An indicator window is needed for a hand-sized electric tool used in classrooms. It fills a 2.6 mm hole through an aluminium wall 1.5 mm thick, and spreads the light of an LED on a board 5.5 mm behind the wall's inner face. The hole's axis lies 1 mm from the wall's edge, so the hole breaks through that edge, where a second housing part closes against it. That part has a slot 4.6 mm long, 1.2 wide and 1 deep, centred 0.4 mm behind the wall's inner face. The window goes in from inside before the housing is closed; after that it must not fall out or be pushed in by a finger. It carries no other load. Output is 1,500 a year.

A window this small has to hold itself, since there is no room for a screw and glue would add a step. It is moulded in diffusing polycarbonate, which scatters the LED's light and is tough enough for pressed ribs.

The body fills the hole and ends in a dome 0.5 mm high, so the light shows from the side. Three crush ribs bite 0.1 mm into the hole and hold the lens until the housing is closed. The body itself is 2.5 mm across, 0.05 mm clear of the hole on each side, so it sits on its ribs; at 2.64 mm, 0.04 mm more than the hole, it would jam all round. Behind the wall is a collar 3.6 mm across and 0.8 thick. It cannot pass the 2.6 mm hole outward, and its edge reaches 0.8 mm over the joint into the neighbour's slot, which stops it from being pushed in. The body is cut flat 1 mm from its axis, level with the wall's edge, so the second housing part closes on it without a gap. The gate is on the collar, out of sight.

CAD program (CadQuery, mm):

```python
"""Lens."""

import cadquery as cq

SEAM_Z = 53.3  # shell meets base
SEAM = (36.7, 24.4, 10)
LENS_Z, LENS_D, LENS_DOME = 52.3, 2.6, 0.5
ROOM_HALF = 22.9
LENS_COLLAR = (3.6, 0.8)
RIB_R, RIB_BITE = 0.25, 0.1  # crush ribs in press fits

r, wall = LENS_D / 2 - 0.05, SEAM[1] - ROOM_HALF  # the body clears the hole, so that only the ribs bite
top = wall + LENS_DOME
dome_r = (r**2 + LENS_DOME**2) / (2 * LENS_DOME)

dome = cq.Workplane("XY", origin=(0, 0, top - dome_r)).sphere(dome_r)
flat = cq.Workplane("XY", origin=(0, SEAM_Z - LENS_Z, 0)).box(
    LENS_D, LENS_D, top + 1, centered=(True, False, False)
)
ribs = (
    cq.Workplane("XY")
    .polarArray(LENS_D / 2 + RIB_BITE - RIB_R, 30, 360, 3)
    .circle(RIB_R)
    .extrude(wall - 0.4)
)
collar = cq.Workplane("XY").circle(LENS_COLLAR[0] / 2).extrude(-LENS_COLLAR[1])

lens = (
    cq.Workplane("XY")
    .circle(r)
    .extrude(top + 1)
    .intersect(dome)
    .cut(flat)  # flat, which the base bears on
    .union(ribs)  # crush ribs
    .union(collar)  # the collar is trapped in the base's slot
)

result = lens
```
